This is the fixed half of the single hinge that carries a vacuum chamber's lid, at up to 150 °C; 30 are needed a year. Measured from the axis of its 8 mm pin, whose grip is 54 mm long, the chamber's flat rear face lies 22 mm in front, with two M5 threads 8 mm to each side and 2 mm below the axis and a 5 mm dowel 12 mm below it that stands out 6 mm, while the deck is 23 mm below. The moving leaf is 30 mm wide, with a 1 mm thrust washer and 0.6 mm for a wave washer on each side, and its back lies 9 mm behind the axis when shut; its eye is rounded to 9 mm about the axis, and its arm to the lid passes over the base 10 mm above the axis; the base must stop it after 90°, and hold the pin down against a pull of 2.3 kN when the lid is clamped.

Pin, stop and mounting face have to agree closely, so all are cut in one block of 304, 54 x 40 x 28 mm. Milling suits thirty a year, and the steel needs only passivating.

- **Slot:** 33.2 mm wide for leaf and washers, which leaves cheeks of 10.4 mm. Both are reamed in line. The pin bears on them with 2300 / (2 x 10.4 x 8) = 14 MPa.
- **Stop:** the slot's floor lies 9 mm below the axis. The leaf's back is as far from the axis, so it lands flat when the lid stands upright. But the leaf's round eye reaches down the same 9 mm, so on a plain floor it would have no clearance and drag, steel on steel, through the whole swing. The floor is therefore milled 0.5 mm deeper from the wall to 4 mm behind the axis; the 14 mm behind that stop the leaf.
- **Screws:** the pull tilts the base about its top edge, 11 mm above the screws, and loads each with 2300 x 22 / 11 / 2 = 2.3 kN. Their heads sink 5 mm into the 10 mm wall, clear of the leaf.
- **Dowel:** the screw holes have clearance, so a dowel hole in the mounting face takes the upward pull and keeps the base from slipping.
- **Height:** 4 mm stay free above the deck.

The part in build123d (millimetres):

```python
"""Hinge base. About the pin; the floor of its slot stops the leaf when the lid stands upright."""

import math
from build123d import *

RIGHT = (1, 0, 0)
REAR = (0, 1, 0)
FRONT = (0, -1, 0)
UP = (0, 0, 1)
SIDES = (-1, 1)
CLEAR = {3: 3.4, 4: 4.5, 5: 5.5, 6: 6.6, 8: 9, 12: 12.5}
COUNTERBORE = {4: 8, 5: 10, 6: 11}
DRILL_POINT = 118
PIN_D = 8
HINGE_OUT = 22
HINGE_W = 54
LEAF_W = 30
HINGE_L = 40
HINGE_H = 28
HINGE_WALL = 10
KNUCKLE = 9
HINGE_SCREWS = 16
THRUST_T = 1
HINGE_SCREW_Z = -2
BASE_SCREW_SEAT = 5
WAVE_GAP = 0.6
DOWEL_D = 5
DOWEL_HOLE = 7
BASE_DOWEL_Z = -12
HINGE_SLOT = (LEAF_W + 2 * (THRUST_T + WAVE_GAP), HINGE_L, 3.5)
HINGE_SLOT_Y = HINGE_WALL - HINGE_OUT + HINGE_L / 2
EYE_RELIEF_L = 16
EYE_RELIEF_H = 0.5


def at(point, z=UP, x=None):
    """The place whose own z and x point these ways."""
    return Location(Plane(origin=point, z_dir=z, x_dir=x or (REAR if abs(tuple(z)[0]) > 0.5 else RIGHT)))


def block(xs, ys, zs, mode=Mode.ADD):
    with Locations((sum(xs) / 2, sum(ys) / 2, sum(zs) / 2)):
        Box(*(abs(b - a) for a, b in (xs, ys, zs)), mode=mode)


def rod(d, start, way, length, mode=Mode.ADD):
    with Locations(at(start, way)):
        Cylinder(d / 2, length, align=(Align.CENTER, Align.CENTER, Align.MIN), mode=mode)


def drill(d, start, way, depth):
    rod(d, start, way, depth, Mode.SUBTRACT)


def blind(d, start, way, depth):
    """A drilled hole that ends in the drill's point."""
    with BuildSketch(Plane(at(start, way) * Rot(X=90))) as section:
        Polygon((0, 0), (d / 2, 0), (d / 2, depth), (0, depth + d / 2 / math.tan(math.radians(DRILL_POINT / 2))), align=None)
    revolve(section.sketch, Axis(start, way), mode=Mode.SUBTRACT)


def slab(w, h, r, zs, centre=(0, 0), mode=Mode.ADD):
    with BuildSketch(Plane.XY.offset(zs[0])) as outline:
        with Locations(centre):
            RectangleRounded(w, h, r)
    extrude(outline.sketch, zs[1] - zs[0], mode=mode)


with BuildPart() as part:
    block((-HINGE_W / 2, HINGE_W / 2), (-HINGE_OUT, HINGE_L - HINGE_OUT), (KNUCKLE - HINGE_H, KNUCKLE))
    slab(*HINGE_SLOT, (-KNUCKLE, KNUCKLE), (0, HINGE_SLOT_Y), Mode.SUBTRACT)
    # The floor is deeper under the leaf's round eye, which would drag on it; the rest is the stop
    slab(HINGE_SLOT[0], EYE_RELIEF_L, HINGE_SLOT[2], (-KNUCKLE - EYE_RELIEF_H, -KNUCKLE), (0, HINGE_WALL - HINGE_OUT + EYE_RELIEF_L / 2), Mode.SUBTRACT)
    drill(PIN_D, (-HINGE_W / 2, 0, 0), RIGHT, HINGE_W)
    for side in SIDES:
        mouth = (side * HINGE_SCREWS / 2, HINGE_WALL - HINGE_OUT, HINGE_SCREW_Z)
        drill(CLEAR[5], mouth, FRONT, HINGE_WALL)
        drill(COUNTERBORE[5], mouth, FRONT, HINGE_WALL - BASE_SCREW_SEAT)
    blind(DOWEL_D, (0, -HINGE_OUT, BASE_DOWEL_Z), REAR, DOWEL_HOLE)

result = part.part
```
